- Trails behind a robot's brush roller, stops dirt thrown rearward and closes the suction space at the back.
- Datum: the middle of the roller housing's rear face, at the level where the unbent bristles would touch.
- In work the floor stands about 1.3 mm above that level, and rises or dips as the head floats.
- Housing: 300 mm wide. Its rear face spans z = 15 to 27 and has seven M3 threads at z = 22, 42 mm apart, the middle one above the datum.
- A steel strip, z = 17 to 27, clamps the part from behind.
- It must bend over grit and joints without marking the floor, for hours each day at 0.8 m/s.
- It is a wearing part: 2,000 a year for new machines, plus spares.

It has to bend, seal and wear slowly, which suits natural rubber. The grade must be a non-marking one, as common black sheet is filled with carbon black and can streak a pale floor. A plain strip of 2 mm sheet does the job, so it is die-cut: the outline and all seven holes come in one stroke, and spares stay cheap.

It is 299 mm long, the housing's width less half a millimetre at each end, so it closes the back without rubbing on the parts beside it.

Its lower edge lies at z = 0.2. With the floor at 1.3 it is pressed by about 1.1 mm, enough to stay in touch. Below the clamping strip some 17 mm hangs free. That length lets it fold rearward over grit.

Seven 3.4 mm holes match the threads. At 42 mm apart, under the steel strip, the edge is held evenly and cannot gape between screws. The top edge ends level with the housing's pad.

The model, in FreeCAD:

```python
"""Scraper. The brief's datum lies at (0, -17.5, 0); z is up, and the robot drives toward -y."""

import FreeCAD as App
import Part
from FreeCAD import Vector

ROLLER_Y = -55
HEAD_X = 150
HEAD_R = 33
HEAD_WALL = 2.5
SCRAPER_Z, SCRAPER_H, SCRAPER_T, SCRAPER_X = 22, 27, 2, range(-126, 127, 42)
SCRAPER_PAD = 2


def panel(w, h, r, t, corner):
    """An upright sheet of thickness t along y, with rounded corners."""
    sheet = Part.makeBox(w, t, h, corner)
    return sheet.makeFillet(r, [e for e in sheet.Edges if e.BoundBox.YLength > t / 2])


HEAD_BACK = ROLLER_Y + HEAD_R + HEAD_WALL
SCRAPER_Y = HEAD_BACK + SCRAPER_PAD


def scraper_holes():
    return [Part.makeCylinder(3.4 / 2, SCRAPER_T + 2, Vector(x, SCRAPER_Y - 1, SCRAPER_Z), Vector(0, 1, 0)) for x in SCRAPER_X]


def flat_scraper():
    w = 2 * HEAD_X - 1
    sheet = panel(w, SCRAPER_H - 0.2, 1, SCRAPER_T, Vector(-w / 2, SCRAPER_Y, 0.2))
    return sheet.cut(scraper_holes())


result = flat_scraper()
Part.show(result)
```
